This piece carries three 80 mm fans, about 90 g each with guard, in the outdoor air duct behind a wall-hung box, and must draw out sideways through a hatch while the box hangs. Measured back from the box's rear plane, across from its middle and up from the ledges it slides on, the fans stand 44 back at −69, 23 and 115 across, each with a 76.4 mm bore and 5 mm screws on a 71.5 mm square; they are 25 mm thick. The ledges reach from 0 to 3 and from 85 to 90 back; the hatch, in a wall whose outer face is at 201 across, is 28.5 high with a notch up to 40.5, and has to be shut again. M4 screws hold the piece at 22 and 66 back, from below at −188.5 across and into nuts in the hatch wall at 36.5 up; 50,000 a year.

Fans of 25 mm in a 28.5 mm hatch leave 3.5 mm for the floor and the play. Sheet of 1.5 mm leaves 2 mm free above the frames, and carries under 300 g easily.

The tray is 87.5 mm deep, from 0.5 to 88 back, so it overlaps the ledges by 2.5 and 3 mm. Its leading corners are rounded to 3 mm, which helps it find them.

The outer end is turned up 44.5 mm. That one bend closes the hatch and its notch, and gives the two outer screws a face. Their holes are 5 mm for play across the bend. At the far end, holes take pressed-in M4 nuts, since a screw from below can't be countered inside the duct.

5052 bends well and stands the weather under powder coat. Bores and holes are pierced and the outline blanked in one stroke; the end is then folded on the brake.

The model, in OpenSCAD:

```openscad
// Fan tray. x = 0 is the box's rear plane, and back is -x; y = 0 is the box's middle; z = 0 is the top of the ledges.
// The heights among the constants count from a level TRAY_Z below that.

$fn = 96;
eps = 0.01;

CLEAR_M5 = 5.5;
CLINCH_HOLE_M4 = 5.4;
BOX_W = 402;
SHROUD_DEPTH = 90;
SHROUD_BOTTOM = 206;
SHROUD_T = 1.5;
TRAY_Z = SHROUD_BOTTOM + SHROUD_T;
TRAY = [2 - SHROUD_DEPTH, -0.5, -196, BOX_W / 2 + SHROUD_T];  // x from, x to, y from, y to
TRAY_R = 3;
// the tray draws out toward +y while the box hangs, and its upturned end shuts the hatch
HATCH_TOP = 236;
TRAY_END_TOP = 252;
TRAY_END_HOLE = 5;
TRAY_SCREW_X = [-66, -22];
TRAY_SCREWS = grid(TRAY_SCREW_X, [-188.5]);
TRAY_END_SCREWS = grid(TRAY_SCREW_X, [(HATCH_TOP + TRAY_END_TOP) / 2]);
DUCT_FANS = grid([-44], row(23, 92, 3));
DUCT_FAN_PITCH = 71.5;
DUCT_FAN_BORE = 76.4;
FAN_HOLE = CLEAR_M5;
DUCT_FAN_SCREWS = around(DUCT_FANS, grid(row(0, DUCT_FAN_PITCH, 2), row(0, DUCT_FAN_PITCH, 2)));

height = TRAY_END_TOP - TRAY_Z;

function row(middle, pitch, count) =
    [for (k = [0 : count - 1]) middle + pitch * (k - (count - 1) / 2)];

function grid(across, up) = [for (b = up) for (a = across) [a, b]];

function around(spots, pattern) = [for (s = spots) for (d = pattern) s + d];

function arc(centre, r, from, to, steps = 24) =
    [for (i = [0 : steps])
        let (a = from + (to - from) * i / steps)
        centre + r * [cos(a), sin(a)]];

module discs(spots, d) {
    for (s = spots) translate(s) circle(d = d);
}

// Section of the bent sheet: flat from start to end, then up to top.
module folded(start, end, top, thickness, radius) {
    centre = [end - thickness - radius, thickness + radius];
    polygon(concat(
        [[start, thickness], [start, 0]],
        arc(centre, radius + thickness, -90, 0),
        [[end, top], [end - thickness, top]],
        arc(centre, radius, 0, -90)
    ));
}

// Outline as wide as the tray, square at one end and rounded at the other.
module tongue(square_end, round_end) {
    inward = sign(square_end - round_end);
    hull() {
        for (x = [TRAY[0] + TRAY_R, TRAY[1] - TRAY_R])
            translate([x, round_end + inward * TRAY_R]) circle(TRAY_R);
        translate([TRAY[0], min(square_end, square_end - inward)])
            square([TRAY[1] - TRAY[0], 1]);
    }
}

module sheet() {
    intersection() {
        translate([TRAY[0] - 1, 0, 0])
            rotate([90, 0, 90])
                linear_extrude(TRAY[1] - TRAY[0] + 2)
                    folded(TRAY[2], TRAY[3], height, SHROUD_T, SHROUD_T);
        // rounded corners of the flat end
        translate([0, 0, -1])
            linear_extrude(height + 2)
                tongue(TRAY[3] + 1, TRAY[2]);
        // rounded corners of the upturned end
        translate([0, TRAY[3] + 1, 0])
            rotate([90, 0, 0])
                linear_extrude(TRAY[3] - TRAY[2] + 2)
                    tongue(-1, height);
    }
}

module tray() {
    difference() {
        sheet();
        translate([0, 0, -eps])
            linear_extrude(SHROUD_T + 2 * eps) {
                discs(DUCT_FANS, DUCT_FAN_BORE);
                discs(DUCT_FAN_SCREWS, FAN_HOLE);
                discs(TRAY_SCREWS, CLINCH_HOLE_M4);
            }
        translate([0, TRAY[3] + eps, -TRAY_Z])
            rotate([90, 0, 0])
                linear_extrude(SHROUD_T + 2 * eps)
                    discs(TRAY_END_SCREWS, TRAY_END_HOLE);
    }
}

tray();
```
